A finned box weighing about half a kilogram rides on top of a drone's arm, and something has to hold it there. The arm is a carbon tube, 50 mm in diameter, that mustn't be drilled or dented for this.

The box is 50 mm wide, flush with the tube's sides, and rests on the tube in a matching hollow. Each of its side walls has two M4 threads, 44 mm apart along the arm and 37 mm above the tube's axis. Below the tube there is free space. A strip of foam tape, 54 × 26 × 2 mm, is available to take up tolerance.

Thrust bursts reach about 4 g when the spray tank is empty, with constant propeller vibration and chemical spray. Each aircraft has four arms, so we need 2,000 a year. It should come off with a hex key.

A U from below wraps the tube and screws to both sides of the box, so nothing pierces the carbon. The load is small: 0.5 kg at 4 g is about 20 N. Sheet of 1.5 mm is ample, and 5052 rolls to a 25 mm radius without cracking.

The strap is laser-cut flat and rolled. Its legs stand 50 mm apart inside, so they lie on the box's walls, and end 7 mm above the screws. At 62 mm wide it leaves 9 mm from each screw to the edge.

If the U were seated hard against the tube's underside, any error in diameter would either leave it loose or pinch the carbon. So its round part hangs 1.5 mm below the tube, and the 2 mm foam is squeezed by a quarter in that gap. The legs still just touch the tube's sides, but there the thin sheet springs outward if the tube is a little thick. The squeezed foam keeps the box pressed into its seat and damps the vibration. The four holes are 4.5 mm, which leaves a little play to pull the strap up before tightening.

The part in CadQuery (millimetres):

```python
"""Controller strap."""

import cadquery as cq

CLEAR = {3: 3.4, 4: 4.5, 5: 5.5, 6: 6.6, 8: 8.4}
TUBE_D = 50
STRAP_W = 62
STRAP_T = 1.5
STRAP_TOP = 44
STRAP_SCREWS = (22, 37)
STRAP_DROP = 1.5


def make_controller_strap():
    r_in = TUBE_D / 2
    r_out = r_in + STRAP_T
    strap = (
        cq.Workplane("YZ")
        .moveTo(-r_out, STRAP_TOP)
        .lineTo(-r_out, -STRAP_DROP)
        .threePointArc((0, -STRAP_DROP - r_out), (r_out, -STRAP_DROP))
        .lineTo(r_out, STRAP_TOP)
        .lineTo(r_in, STRAP_TOP)
        .lineTo(r_in, -STRAP_DROP)
        .threePointArc((0, -STRAP_DROP - r_in), (-r_in, -STRAP_DROP))
        .lineTo(-r_in, STRAP_TOP)
        .close()
        .extrude(STRAP_W / 2, both=True)
    )
    screws = (
        cq.Workplane("XZ")
        .pushPoints([(s * STRAP_SCREWS[0], STRAP_SCREWS[1]) for s in (-1, 1)])
        .circle(CLEAR[4] / 2)
        .extrude(30, both=True)
    )
    return strap.cut(screws)


result = make_controller_strap()
```
